The load deck of a 420 kg hand truck is made of two 3 mm sheets that meet in a seam across the platform. Something has to carry both edges there, or a load's foot would push one down and catch on the other.

- Platform rails: stainless 304 tube, inner faces 297.5 mm apart, tops level. The sheets lie on the rails, with a 1 mm gap at the seam.
- Worst foot load: a quarter of the payload, 1,030 N, in the middle of the seam.
- Below it, on the centreline, passes an actuator tube of 48 mm diameter. Its axis lies 41.4 mm under the rails' top at the seam, and rises by 18 mm per 100 mm toward the front. It comes no closer in use.
- Rain drips through the gap.

One per machine, 300 a year.

Height is scarce here. Twenty millimetres ahead of the seam the actuator's tube comes within 13.3 mm of the rails' top, so a hollow section of useful depth won't go in. A solid flat bar does: 40 mm wide and 10 mm thick, which leaves 3.3 mm over the actuator.

The width gives each sheet about 20 mm to rest on. The thickness comes from the foot load: 1030 N x 297.5 / 4 = 77 Nm, and 40 x 10² / 6 = 667 mm3 give 115 MPa. Stainless 304 yields near 200 MPa. The bar sags about 0.9 mm, and both sheets go down together.

It is sawn to 297.5 mm to fit between the rails, and welded at both ends with its top flush. The same steel as the rails needs no coating under a dripping seam. It has no holes: the sheets are screwed down elsewhere.

The model, in build123d:

```python
"""Seam bar. It carries both decks' edges at their seam, and is flat enough to pass over the tilt actuator."""

from collections import defaultdict
from build123d import *

SEAM_BAR = (40, 10)
POST_X = 166
POST = (30, 45)
POST_IN = POST_X - POST[0] / 2
FOOT_T = 15
FOOT_GAP = 2.25
FOOT_X = POST_IN - FOOT_GAP - FOOT_T
PITCH = {3: 0.5, 4: 0.7, 5: 0.8, 6: 1, 8: 1.25, 10: 1.5, 12: 1.5, 16: 1.5, 20: 1.5, 25: 1.5}  # from M12 on they are gland threads
CLEARANCE = {3: 3.4, 4: 4.5, 5: 5.5, 6: 6.6, 8: 9, 10: 11}
RIVET_NUT = {4: (6, 9.5), 5: (7, 10.5)}  # hole, and length as set
X = Vector(1, 0, 0)
Y = Vector(0, 1, 0)
HANGING = (Align.CENTER, Align.CENTER, Align.MAX)


def axis(at, way):
    """A place whose z points along way."""
    way = Vector(way).normalized()
    return Plane(at, x_dir=Y if abs(way.X) > 0.9 else X, z_dir=way).location


def hole_sizes(kind, d):
    """The diameters of a Bore's hole and of its countersink."""
    if kind == "nut":
        return RIVET_NUT[d][0], RIVET_NUT[d][0] + 1
    return (CLEARANCE[d], 2.24 * d) if kind == "sunk" else (d, 0)


def drill(holes):
    """Cuts a list of Bores: plain, reamed, tapped (through), blind (tapped), sunk for an ISO 10642 head, or for a rivet nut."""
    alike = defaultdict(list)
    for h in holes:
        alike[h.kind, h.d, h.depth].append(axis(h.at, -Vector(h.along)))
    for (kind, d, depth), places in alike.items():
        with Locations(places):
            hole, sink = hole_sizes(kind, d)
            Cylinder(hole / 2, depth, align=HANGING, mode=Mode.SUBTRACT)
            if sink:
                with Locations((0, 0, 0.5)):
                    Cone(0, sink / 2 + 0.5, sink / 2 + 0.5, align=HANGING, mode=Mode.SUBTRACT)
            if kind == "blind":
                core, deep = d - PITCH[d], depth + 3 * PITCH[d]
                Cylinder(core / 2, deep, align=HANGING, mode=Mode.SUBTRACT)
                with Locations((0, 0, -deep)):
                    Cone(0, core / 2, 0.3 * core, align=HANGING, mode=Mode.SUBTRACT)


RAIL_IN = FOOT_X + FOOT_T  # the mast's feet are welded along the rails' inner faces
section = SEAM_BAR
half = RAIL_IN
holes = ()

with BuildPart() as p:
    Box(2 * half, *section, align=HANGING)
    drill(holes)

result = p.part
```
